- Second nut on a steel Tr8 × 2 screw. It takes out the lash against a fixed drive nut and carries full thrust one way, 480 N in a stall.
- Datum: screw axis; x 0 at the clamp slot; z up.
- Window in the housing: x −15 to 12, y −9 to 14.5; table at z 7 within y ±7.5 and at z 3 beyond, rail at z −11.
- Housing wall, y 14.5 to 18, stops the nut from turning. Its slot, 7 × 4.5, is centred at x 0, z −2.
- A vented M4 through that slot reaches 5.7 past the wall's inner face and is tightened to 2.2 N m. While it is loose, the nut slides along x.
- Spring, 10.6 outside, pushes toward −x with 18 N, from x 7.
- Greased, in vacuum; baked at 120 °C. 150 a year.

Full thrust one way asks for a full-length thread. The nut is a 14 mm block with a 6 mm barrel, so 20 mm of thread gives about eight and a half full turns and 2.5 MPa in a stall. Phosphor bronze suits the greased steel screw. The form is milled; the 10.6 mm barrel then gives the lathe a round grip for cutting the thread.

A flat lug, 14 × 9 mm, reaches the housing wall. It keeps the nut from turning while the spring slides it, and is the face that the M4 clamps. At 2.2 N m the screw pulls with about 2,700 N. Friction of 0.12 at the lug and under the washer holds 2 × 0.12 × 2,700 = 650 N, more than the stall.

The M4 thread is 6.8 mm deep. Its drill, flat-ended as drawn, stops 1.8 mm short of the main thread; a 118° point leaves 1.1 mm.

The model, in build123d:

```python
"""Preload nut. Loosened, it is pushed toward the drive nut by the spring until the two bear on opposite flanks; its screw, at 2.2 N m, then clamps it with a hold of 650 N.

So each nut carries the full thrust one way, without lash, and wear is taken up by loosening and tightening that screw. A warm housing eases the pair by 0.45 um a kelvin: it can't bind in a bake-out.

Drawn with z along the screw: z = 0 is the brief's x -7, and z grows toward the brief's -x. y is up, and the lug points to -x, which is the brief's +y."""

import math
from build123d import *

PITCH = {2: 0.4, 3: 0.5, 4: 0.7, 5: 0.8}  # ISO metric coarse
TAP_DRILL = {2: 1.6, 3: 2.5, 4: 3.3}
LEAD_IN = 0.3  # chamfer of bores, spigots and shaft ends
RUN_OUT = 3.5  # pitches that a blind hole is drilled past its thread, where no drilled depth is given
LEAD = 2
GAP = 0.3  # how far the thread's cutter reaches inside the bore
NUT_BODY_D = 10.6
BLOCK_D, BLOCK_L, BLOCK_BARREL_L = 13, 14, 6  # preload nut
LUG_Y, LUG_TOP, LUG_R = 14.5, 2.5, 3.2  # its lug lies against the housing's back wall
CLAMP_Z = -2
CLAMP_TAP_H = 6.8
CLAMP_DRILL_H = 8.5
SCREW_D = 8
FLANK_ANGLE = 15
NUT_MINOR_D, NUT_MAJOR_D, NUT_MOUTH_D, THREAD_PLAY = 6, 8.5, 8.8, 0.1
FLANK_SLOPE = math.tan(math.radians(FLANK_ANGLE))
UP = (Align.CENTER, Align.CENTER, Align.MIN)
DOWN = (Align.CENTER, Align.CENTER, Align.MAX)


def face_at(x, y, z, way):
    """A place whose z runs along the program's x (way 1 or -1) and whose y runs along its z."""
    return Location(Plane((x, y, z), x_dir=(0, way, 0), z_dir=(way, 0, 0)))


def span(xs, ys, radius=0):
    """A rectangle between two x and two y."""
    with BuildSketch() as sketch:
        with Locations((sum(xs) / 2, sum(ys) / 2)):
            Rectangle(abs(xs[1] - xs[0]), abs(ys[1] - ys[0]))
        if radius:
            fillet(sketch.vertices(), radius)
    return sketch.sketch


def section(points):
    """The half section of a round piece, from (radius, z) corners."""
    with BuildSketch(Plane.XZ) as sketch:
        Polygon(*points, align=None)
    return sketch.sketch


def tapped(d, depth, drilled=None):
    """The room of a tapped hole under z = 0: the thread, then the tap drill's run-out."""
    with BuildPart() as hole:
        Cylinder(d / 2, depth, align=DOWN)
        Cylinder(TAP_DRILL[d] / 2, drilled or depth + RUN_OUT * PITCH[d], align=DOWN)
    return hole.part


def thread_groove(root_d, mouth_d, play=0):
    """The room of one turn of a Tr8 x 2 groove, which starts on +x at z = 0."""
    pitch_d = SCREW_D - LEAD / 2
    root = (LEAD / 2 + play - abs(root_d - pitch_d) * FLANK_SLOPE) / 2
    mouth = root + abs(mouth_d - root_d) / 2 * FLANK_SLOPE
    with BuildPart() as groove:
        with BuildLine() as path:
            Helix(LEAD, LEAD, pitch_d / 2)
        sweep(section([(root_d / 2, -root), (mouth_d / 2, -mouth), (mouth_d / 2, mouth), (root_d / 2, root)][::1 if mouth_d > root_d else -1]), path.line, is_frenet=True)
    return groove.part


def nut_block():
    """A disc round the thread, with a lug to one side."""
    with BuildSketch() as sketch:
        Circle(BLOCK_D / 2)
        add(span((-LUG_Y, 0), (-BLOCK_D / 2, LUG_TOP)))
        fillet(sketch.vertices().sort_by_distance((-BLOCK_D / 2, LUG_TOP))[0], LUG_R)
    return sketch.sketch


def nut_blank(flange, thickness, barrel):
    """A bronze nut Tr8 x 2: its flange below z = 0, its barrel above; both mouths are countersunk."""
    minor, mouth = NUT_MINOR_D / 2, NUT_MOUTH_D / 2
    with BuildPart() as core:
        revolve(section([(0, -thickness), (mouth, -thickness), (minor, mouth - minor - thickness), (minor, barrel - mouth + minor), (mouth, barrel), (0, barrel)]), Axis.Z)
    with BuildPart() as nut:
        Cylinder(NUT_BODY_D / 2, barrel, align=UP)
        chamfer(nut.edges().group_by(Axis.Z)[-1], LEAD_IN)
        extrude(flange, -thickness)
        add(core.part.rotate(Axis.Z, 45), mode=Mode.SUBTRACT)
        with Locations(*[(0, 0, LEAD * (k + 0.5)) for k in range(-math.ceil(thickness / LEAD) - 2, math.ceil(barrel / LEAD) + 1)]):
            add(thread_groove(NUT_MAJOR_D, NUT_MINOR_D - 2 * GAP, THREAD_PLAY), mode=Mode.SUBTRACT)
    return nut.part


with BuildPart() as nut:
    add(nut_blank(nut_block(), BLOCK_L, BLOCK_BARREL_L))
    with Locations(face_at(-LUG_Y, CLAMP_Z, -BLOCK_L / 2, -1)):
        add(tapped(4, CLAMP_TAP_H, CLAMP_DRILL_H), mode=Mode.SUBTRACT)

result = nut.part
```
